Cover the left elevon servo's opening under a drone's wing, and shield the linkage that hangs below the skin there.

In mm, x runs outboard from the centreline, y aft from the spinner's tip, z up. The opening spans x 188 to 244 and y 252 to 310, with 4 mm corners, in a 1 mm skin. A ledge behind it has M2 inserts at (194, 257.7), (238.3, 257.7) and (207.6, 304.3). The skin's outer face is near z −11 at the opening's front and rises to −7.4 at y 366.

The servo's arm turns about y 288, z −2.65, in the plane x 199. Its pin is 13 mm from that axis, rests 12° aft of straight down and swings 20° each way. The arm's end has a 2.5 mm radius, and the clevis on it is 5 mm wide, with a 2.2 mm radius about the pin. A rod runs aft to the elevon's horn, hinged at y 376, which must stay free. Air passes at up to 33 m/s. Plan for 100 a year.

A flush panel with a deep, narrow blister on it would need an awkward mould, and 100 a year does not pay for one. I sinter it in PA12 and paint it white.

The panel is 1 mm thick like the skin, with a 0.3 mm gap all round. Three bosses take countersunk M2 screws, so no heads stand in the air.

The pin's lowest point is z −15.65 and the arm's end reaches −18.15. The fairing's inside floor is at −18.9, which leaves 0.75 mm. Inside it is 7.2 mm wide, 1.1 mm clear of the clevis on each side. With 1 mm walls that makes it 9.2 mm wide outside, down to z −19.9.

The lower corners are kept tight, with a radius of 1.5 mm inside and 2.5 mm outside. An inside radius of 2.7 mm would pass only 0.4 mm from the clevis's lower edges at z −17.85, and sintering alone can take 0.3 mm of that, so the linkage could rub. The tighter corners leave 0.9 mm there and keep the 1 mm wall.

Its nose starts as a narrow point at y 267 and reaches full size at 281, ahead of the clevis's foremost position at 284. From there it runs straight, past the panel's rear edge and close over the skin, to an open end at y 366, short of the horn.

CAD program (build123d, mm):

```python
"""Left servo cover."""

import functools
import math
from build123d import *

SPAN = 810
FIN_T = 2
HALF = SPAN / 2 - FIN_T
APEX, SWEEP = 51, 0.32                          # leading edge: y on the centreline, and its run aft for each mm of span
HINGE_Y, HINGE_TOP, HINGE_LOW = 376, 2, -7.3
HINGE_Z, HINGE_R = (HINGE_TOP + HINGE_LOW) / 2, (HINGE_TOP - HINGE_LOW) / 2
CROWN = (58, 32)                                # fullness of the upper surface at root and tip
BELLY = (46, 24)                                # fullness of the lower surface at root and tip
TIP_LIFT = 6
SKIN = 1.0
GLUE = 0.08
SEAM = 0.3
GUARD_X = (43, 365)
LINK_X = 199
SERVO_BAY = (188, 244, 252, 310)
SERVO_COVER_SCREWS = [(194, 257.7), (238.3, 257.7), (207.6, 304.3)]
FAIRING_Y, FAIRING_W, FAIRING_Z = (267, 281, 366), 9.2, -19.9
FAIRING_ROUND = (2.5, 1.5)                      # outer and inner corners, tight enough to clear the clevis's lower edges
CUT = Mode.SUBTRACT
Y = Vector(0, 1, 0)
Z = Vector(0, 0, 1)


def polar(r, degrees):
    return r * math.cos(math.radians(degrees)), r * math.sin(math.radians(degrees))


def plan(points, radius=0):
    face = Face(Wire.make_polygon([(x, y, 0) for x, y in points]))
    return face.fillet_2d(radius, face.vertices()) if radius else face


def oblong(x0, x1, y0, y1, radius=0):
    return plan([(x0, y0), (x1, y0), (x1, y1), (x0, y1)], radius)


def grown(face, by):
    return Face(face.outer_wire().offset_2d(by))


def prism(face, z0=-60, z1=60):
    return Solid.extrude(face.moved(Location((0, 0, z0))), Z * (z1 - z0))


def brick(x0, x1, y0, y1, z0, z1):
    return prism(oblong(x0, x1, y0, y1), z0, z1)


def peg(start, along, d, length):
    return Solid.make_cylinder(d / 2, length, Plane(start, z_dir=along))


def lead(x):
    return APEX + SWEEP * abs(x)


def contour(x, u, side, inset=0, setback=0, full=1):
    """A point of the reflexed section, upper (side 1) or lower (-1); u squared is its share of the way from nose to hinge."""
    root, tip = CROWN if side > 0 else BELLY
    depth, nose = root + (tip - root) * abs(x) / HALF, lead(x) + setback

    def point(u):
        s = u * u
        camber = 1 + 0.8 * s - 1.3 * s * s if side > 0 else 1 - 0.75 * s
        half = side * (depth * u * (1 - s) * camber + HINGE_R * s)
        return Vector(x, nose + (HINGE_Y - nose) * s, HINGE_Z * s + full * half + (1 - full) * TIP_LIFT * 4 * s * (1 - s))

    way = (point(u + 1e-4) - point(u - 1e-4)).normalized()
    return point(u) + Vector(0, way.Z, -way.Y) * side * inset


def surface(x, y, side, inset=0):
    """Height of the upper or lower surface, or of the layer that lies inset under it."""
    low, high = 0.02, 1.05
    for _ in range(30):
        u = (low + high) / 2
        low, high = (u, high) if contour(x, u, side, inset).Y < y else (low, u)
    return contour(x, u, side, inset).Z


def curve(x, side, inset, start, *tip):
    steps = [start + (1 - start) * k / 14 for k in range(15)]
    return Edge.make_spline([contour(x, u, side, inset, *tip) for u in steps], parameters=steps)


def closed(first, second, *corners):
    """Two curves from nose to tail, joined at the nose and, by way of the corners, at the tail."""
    tail = [first @ 1, *corners, second @ 1]
    nose = [Edge.make_line(second @ 0, first @ 0)] if (first @ 0 - second @ 0).length > 1e-6 else []
    return Wire([first, *(Edge.make_line(a, b) for a, b in zip(tail, tail[1:])), second, *nose])


STATIONS = (-GUARD_X[1] - 1, 0, GUARD_X[1] + 1)


@functools.cache
def layer(outer, inner, side):
    return Solid.make_loft([closed(curve(x, side, outer, 0.12), curve(x, side, inner, 0.12)) for x in STATIONS], ruled=True)


@functools.cache
def beyond(inset, side):
    """All that lies further in than that layer of one surface."""
    def outline(x):
        edge = curve(x, side, inset, 0.12)
        return closed(edge, Edge.make_line(*(Vector(x, (edge @ end).Y, -side * 50) for end in (0, 1))))
    return Solid.make_loft([outline(x) for x in STATIONS], ruled=True)


def head_level(x, y, side):
    return side * min(side * surface(x + dx, y + dy, side) for dx, dy in (polar(2.3, a) for a in range(0, 360, 90)))


def seat_level(x, y, side):
    return head_level(x, y, side) - side * 2.8


def screw_bosses(spots, side):
    for x, y in spots:
        add(beyond(SKIN / 2, side) & peg((x, y, seat_level(x, y, side)), Z * side, 6.6, 10))
        with Locations(Plane((x, y, head_level(x, y, side)), z_dir=Z * side)):
            CounterSinkHole(1.2, 2.25, 4, 90)


def fairing_section(y, width, bottom, radius=FAIRING_ROUND[0]):
    return Plane.XZ.offset(-y) * oblong(LINK_X - width / 2, LINK_X + width / 2, bottom, -2, min(radius, width * 0.38))


@functools.cache
def make_left_servo_cover():
    nose, full, end = FAIRING_Y
    cover = oblong(*SERVO_BAY, 4)
    with BuildPart() as part:
        loft([fairing_section(*row) for row in ((nose, 2.5, -10.8), (nose + 4, 6, -15.2), (nose + 9, 8.4, -18.7), (full, FAIRING_W, FAIRING_Z))])
        extrude(fairing_section(full, FAIRING_W, FAIRING_Z), end - full, dir=Y)
        add(beyond(SKIN / 2, -1), mode=CUT)
        add(beyond(-GLUE, -1) & brick(180, 220, SERVO_BAY[3] - 1, 374, -30, 30), mode=CUT)
        add(layer(0, SKIN, -1) & prism(grown(cover, -SEAM)))
        extrude(fairing_section(full + 0.5, FAIRING_W - 2, FAIRING_Z + 1, FAIRING_ROUND[1]), end - full, dir=Y, mode=CUT)
        screw_bosses(SERVO_COVER_SCREWS, -1)
    return part.part


result = make_left_servo_cover()
```
